Each corner of our tray lifter has a stem that enters a 22 mm hole in the tray's rim (2 to 4 mm thick, 60 free below) and locks there. Datum is the end face of a small air cylinder, 36 square, with four M4 screws at 22 x 22. Its rod drives a 10 mm mandrel down the middle. Withdrawn, the mandrel's tip is 44.5 from the datum; it advances 10. Two opposite 8 mm balls, centred 42 from the datum, rest on its 4 mm tip and are spread by its 9 mm land until they measure 25 across. They must fall back by themselves and never drop out. The stem must find the hole when several millimetres off, and stop on the rim. An overloaded tray may hang on two stems, 490 N each. 240 a year.

I turn it from C45: hard enough for the balls to bear on, yet soft enough to stake. The shank is 20 mm, which leaves 1 mm all round in the hole, and the end tapers to 6 so that it enters when up to 8 mm off.

An 8 mm thick flange stops on the rim. It is cut to 35 mm square to match the cylinder, and its four M4 heads are sunk 4.5. The stem is 60 long overall, so 52 goes below the rim. Its 10.2 bore guides the mandrel and ends at 55, half a millimetre past the advanced tip.

With the balls in, their outer points lie flush with the shank. Their 8.1 holes slope 8 degrees down toward the middle, so freed balls roll home. Only the upper edge of each mouth is staked, 0.5 inward. That leaves 7.7 from edge to edge, which an 8 mm ball can't pass; a lip of 7.1 all round would stop the balls at 23 across. Across the ball holes 150 mm² of steel remains, and 490 N gives about 3 MPa. Zinc plating keeps off rust.

The part in CadQuery (millimetres):

```python
"""Gripper stem. The datum is z = 0, and +z points down in use: "upper" and "fall" below are meant as it hangs, nose down."""

import math
import cadquery as cq

GRIP_HOLES = 22
GRIP_ROD = 10
STEM_D, STEM_L, STEM_FLANGE, STEM_FLATS, STEM_SINK, NOSE_D, NOSE_L = 20, 60, (45, 8), 35, (8, 4.5), 6, 8
BALL_D = 8
BALL_HOLE = 8.1
BALL_Z = 42
BALL_LIP = (7.1, 0.8)
BALL_ANGLES = (0, 180)
BALL_SLOPE = 8  # their holes fall toward the mandrel, so that the freed balls roll back in
METRIC = {3: (0.5, 2.5, 3.4, 5.5, 2.5, 5.5, 2.4), 4: (0.7, 3.3, 4.5, 7, 3, 7, 3.2), 5: (0.8, 4.2, 5.5, 8.5, 4, 8, 4.7), 6: (1, 5, 6.6, 10, 5, 10, 5.2),
          8: (1.25, 6.8, 9, 13, 6, 13, 6.8), 10: (1.5, 8.5, 11, 16, 8, 16, 8.4), 12: (1.75, 10.2, 13.5, 18, 10, 18, 10.8), 14: (2, 12, 15.5, 21, 12, 21, 12.8),
          16: (2, 14, 17.5, 24, 14, 24, 14.8), 20: (2.5, 17.5, 22, 30, 17, 30, 18)}
CLEAR = {d: row[2] for d, row in METRIC.items()}


def sin(angle):
    return math.sin(math.radians(angle))


def cos(angle):
    return math.cos(math.radians(angle))


def turned(*corners):
    """Half a section through the z axis, from (diameter, z) corners, revolved about that axis."""
    return cq.Workplane("XZ").polyline([(d / 2, z) for d, z in corners]).close().revolve(360, (0, 0), (0, 1))


STEM_BORE, STEM_BORE_L = GRIP_ROD + 0.2, 55
BALL_R = (STEM_D - BALL_D) / 2


def ball_hole(staked):
    """Outward along z, about the ball at rest; the upper edge of its mouth is staked over, once the ball is in."""
    lip, deep = BALL_LIP
    skin = (BALL_D + lip * sin(BALL_SLOPE)) / 2 / cos(BALL_SLOPE)
    mouth = [(BALL_HOLE, skin - deep), (lip, skin), (lip, BALL_D)] if staked else [(BALL_HOLE, BALL_D)]
    return turned((0, -BALL_R), (BALL_HOLE, -BALL_R), *mouth, (0, BALL_D))


def turned_stem():
    flange, t = STEM_FLANGE
    c = 0.5  # chamfer
    return turned((STEM_BORE + 2 * c, 0), (flange - 2 * c, 0), (flange, c), (flange, t - c), (flange - 2 * c, t),
                  (STEM_D, t), (STEM_D, STEM_L - NOSE_L), (NOSE_D, STEM_L), (0, STEM_L),
                  (0, STEM_BORE_L), (STEM_BORE, STEM_BORE_L), (STEM_BORE, c))


staked = True

t = STEM_FLANGE[1]
hole = ball_hole(staked).rotate((0, 0, 0), (0, 1, 0), 90 + BALL_SLOPE).translate((BALL_R, 0, BALL_Z))
stem = (
    turned_stem()
    .intersect(cq.Workplane("XY").box(STEM_FLATS, STEM_FLATS, STEM_L, centered=(True, True, False)))
    .copyWorkplane(cq.Workplane("XY", origin=(0, 0, t)))
    .rarray(GRIP_HOLES, GRIP_HOLES, 2, 2)
    .cboreHole(CLEAR[4], *STEM_SINK, depth=t)
)
for a in BALL_ANGLES:
    stem = stem.cut(hole.rotate((0, 0, 0), (0, 0, 1), a))

result = stem
```
